- When a press brake's ram falls at 80 mm/s, each cylinder of 270 bore must fill with oil from the tank. This pipe carries that oil.
- Datum: centre of the flange face on the cylinder's valve block. The line runs 635 straight back from there, then 1,025 sideways to the flange face of the tank's shut-off valve, all at one height.
- At both ends it is welded into a flange with a socket of 76.4 bore; the socket's floor lies 10 from the flange face.
- The oil's surface stands about 350 above the pipe's axis, and the piston should have to suck as little as possible.
- The top of the machine's frame lies 50 below the axis.
- Needed: 40 a year.

The cylinder draws 57,300 mm² × 80 mm/s = 275 l/min, and 350 mm of oil push it with only about 3 kPa; the piston must suck the rest. The pipe must therefore be wide and smooth.

I take steel tube of 76.1 x 2.9, with a bore of 70.3. The oil moves at 1.2 m/s, which uses 0.6 kPa and leaves the rest for friction and valves. In a bore of 50 it would reach 2.3 m/s and use 2.4 kPa. The tube also clears the frame by 12.

One bend replaces a welded elbow and its two seams. Its radius is 230 on the centre line, so the outer side stretches by 38 / 230 = 17% and keeps about 2.5 mm of wall. At half that radius it would stretch by 33% and thin to about 2.2 mm. The bend is made over a mandrel, which keeps the bore round.

The legs measure 625 and 1,015 to the corner, so each end meets its socket's floor.

CAD program (CadQuery, mm):

```python
"""Prefill pipe."""

import cadquery as cq

FRAME_X = 1825
MANIFOLD_YS = (-150, 165)
SUCTION_D = 76.1
SUCTION_WALL = 2.9
SAE_T = 20
COCK_T = 30
TANK_L = 1500
PREFILL_PIPE_Y = 800
PREFILL_PIPE_R = 230

# The two straight legs meet at the origin
START_Y = MANIFOLD_YS[1] + SAE_T / 2 - PREFILL_PIPE_Y
END_X = TANK_L / 2 + 1.5 * SAE_T + COCK_T - FRAME_X

path = (
    cq.Workplane("XY")
    .moveTo(0, START_Y)
    .lineTo(0, -PREFILL_PIPE_R)
    .tangentArcPoint((-PREFILL_PIPE_R, 0), relative=False)
    .lineTo(END_X, 0)
)

result = (
    cq.Workplane("XZ", origin=(0, START_Y, 0))
    .circle(SUCTION_D / 2)
    .circle(SUCTION_D / 2 - SUCTION_WALL)
    .sweep(path)
)
```
